In the smallest joint drive of our humanoid, four thin wires pass through the middle of the motor. They need a guard that turns slowly with the output, as the motor's shaft round it spins at up to 4500 rpm.

Measure from the output face, z = 0. The output ring has a socket 6.06 mm in diameter from z = 2 to 8, with a 5 mm opening below it for the wires. The shaft's bore is 7 mm. At the other end the guard carries a magnetic ring, bore 6.06 mm, from z = 41.5 to 43, by which a sensor reads the output's angle. The circuit board begins at z = 44.5, and nothing may touch it. The only load is the wires' rubbing. Each robot has five of these drives, so 300 a year.

Socket and magnetic ring both take 6 mm with 0.06 mm for adhesive, so the outside is 6 mm. That leaves 0.5 mm all round to the spinning shaft. With a 0.5 mm wall the bore is 5 mm, the same as the opening in the output ring, and the wires meet no step.

This is a stock size of drawn tube, so nothing needs turning. I saw 6061-T6 tube to 41 mm and tumble the pieces, which takes off the burrs that would cut the insulation. The tube stands on the socket's floor at z = 2 and ends at z = 43, level with the magnetic ring and 1.5 mm below the board. Aluminium doesn't disturb the ring's field. It is left uncoated.

The part in CadQuery (millimetres):

```python
"""Cable tube 46. Turns with the output, keeps the cable off the rotor, and carries the output encoder's ring.

Drawn from its own lower end: z = 0 here is z = 2 from the output face.
"""

import cadquery as cq

PILOT = 1.5
ENCODER_ROOM = 4.5

reducer_l = 20
stack = 6
winding = 3

stack_z = reducer_l + 2 + winding
stack_end = stack_z + stack
cap_z = stack_end + winding + 1 + PILOT
floor_z = cap_z + PILOT
board_z = floor_z + 2 + ENCODER_ROOM

bore = 5
outside = 6
length = board_z - 3.5

sleeve = cq.Workplane("XY").circle(outside / 2).circle(bore / 2).extrude(length)

result = sleeve
```
